- Slides a case gripper's fork in and out, and holds its tines.
- Datum: the centre of its top face; X in the direction of travel.
- Four guide blocks rest on top at X = ±44, Y = ±292.5, each 61 x 34 with four M4 threads, 5.5 deep, on a 26 mm square.
- The air cylinder's slider rests on top at the middle, with two M8 threads, 12 deep, at X = ±22.
- Six 20 mm steel tines reach 300 mm forward and enter slats at 100 mm pitch.
- At the ends of travel, plates stand 85 mm ahead of and behind the datum. The rear one ends 2 mm above the top face, the front one 8 mm below it, and the tines pass under the front one.
- Load: 440 N of cases and 750 N from a clamp, together 178 N m at the carriage's front.
- Tines bend in use and must be replaceable.
- One per robot, 400 a year.

This is a bar with precise holes, so it is milled from 6061-T6 plate. At 150 mm long it stops 10 mm short of the front plate; at 630 mm wide it covers the guide blocks.

The tines' axes lie 20 mm under the top face, so their tops pass 2 mm below the front plate. A thickness of 40 mm then leaves 10 mm above and below each hole.

The holes are reamed 60 mm deep. One tine brings 30 N m and 200 N, which presses the hole's edge with about 3 MPa. An M8 set screw from below holds each tine, so a bent one comes out alone.

All other screws also enter from below, with sunk heads. The M4 heads lie 14.5 mm deep, so a 30 mm screw engages 4.5 mm and does not bottom in the block.

The model, in CadQuery:

```python
"""Fork carriage. The origin lies 427 mm above the brief's datum, the centre of the top face; X points forward and Z up."""

import cadquery as cq

CLEAR = {4: 4.5, 8: 9}
PLATE_T = 15
SIDE_Y = 300
SIDE_Z = (-399, -330)
BLOCK = (61.4, 34, 28)
BLOCK_HOLES = (26, 26)
BLOCK_SPAN = 88
CARRIAGE, CARRIAGE_TOP = (150, 630, 40), SIDE_Z[0] - BLOCK[2]
TINE_D = 20
TINE_SEAT = 60
TINES = 6
TINE_PITCH = 100
TINE_Z = CARRIAGE_TOP - CARRIAGE[2] / 2


def corners(long, wide, centre=(0, 0)):
    return [(centre[0] + s * long / 2, centre[1] + t * wide / 2) for s in (1, -1) for t in (1, -1)]


BLOCK_SPOTS = corners(BLOCK_SPAN, 2 * SIDE_Y - PLATE_T)
TINE_Y = [(k - (TINES - 1) / 2) * TINE_PITCH for k in range(TINES)]
CARRIAGE_UNDER = CARRIAGE_TOP - CARRIAGE[2]
SLIDER_SCREWS = [(s * 22, 0) for s in (1, -1)]
BLOCK_SCREWS = [p for spot in BLOCK_SPOTS for p in corners(*BLOCK_HOLES, spot)]

front = cq.Workplane("YZ", origin=(CARRIAGE[0] / 2, 0, TINE_Z))
underside = cq.Workplane(cq.Plane(origin=(0, 0, CARRIAGE_UNDER), xDir=(1, 0, 0), normal=(0, 0, -1)))

result = (
    cq.Workplane("XY", origin=(0, 0, TINE_Z))
    .box(*CARRIAGE)
    # tines
    .copyWorkplane(front)
    .pushPoints([(y, 0) for y in TINE_Y])
    .hole(TINE_D, TINE_SEAT)
    # set screws, M8, open into the tine seats
    .copyWorkplane(underside)
    .pushPoints([((CARRIAGE[0] - TINE_SEAT) / 2, y) for y in TINE_Y])
    .hole(8, 13)
    # slider screws
    .pushPoints(SLIDER_SCREWS)
    .cboreHole(CLEAR[8], 15, 15)
    # block screws
    .pushPoints(BLOCK_SCREWS)
    .cboreHole(CLEAR[4], 8, 14.5)
)
```
